- One of four equal bars that tie the two inner rails of a vacuum gripper's frame.
- The rails are 40 mm square aluminium tubes with 4 mm walls, parallel, with 900 mm between centre lines. The bar meets both at right angles, flush above and below.
- Brackets, trays and sloping braces are attached to some of the bars later, anywhere along the top and sides.
- Load: an 80 kg panel stopped at 2 g, shared by the two middle bars. Take 0.8 kN at mid-span.
- The whole gripper counts against the robot's payload, so keep it light.
- 2,400 a year.

Flush with 40 mm rails means a bar 40 mm high, and flat faces all round suit the later brackets. So it is square tube, 40 × 40 × 4, in 6061-T6 like the rails, sawn square and welded. Equal walls heat evenly under the torch.

The rails' inner faces are 900 − 40 = 860 mm apart, which is the cut length. With its ends taken as free to turn, 0.8 kN at mid-span gives 172 N·m. On a section modulus of 6,300 mm³ that is 27 MPa, and the bar sags about 1.2 mm. Welding softens this alloy near the joint, but the stress is low enough for that.

Each bar weighs 1.3 kg. It has no holes: everything else is welded or tied on.

CAD program (build123d, mm):

```python
"""Cross bar."""

from collections import namedtuple
from build123d import *

TUBE = 40
TUBE_WALL = 4
INNER_RAIL_X = 450


def up(x=0, y=0, z=0):
    return Pos(x, y, z)


Bar = namedtuple("Bar", "size length mitre", defaults=(0,))
CROSS_BAR = Bar(TUBE, 2 * INNER_RAIL_X - TUBE)
bar = CROSS_BAR

with BuildPart() as tube:
    with BuildSketch(Plane.XY.offset(-bar.size)):
        RectangleRounded(bar.size, bar.size, 1)
        Rectangle(bar.size - 2 * TUBE_WALL, bar.size - 2 * TUBE_WALL, mode=Mode.SUBTRACT)
    extrude(amount=bar.length + 2 * bar.size)
    for z, keep in ((0, Keep.TOP), (bar.length, Keep.BOTTOM)):
        split(bisect_by=Plane(up(z=z) * Rot(0, -bar.mitre, 0)), keep=keep)

result = tube.part
```
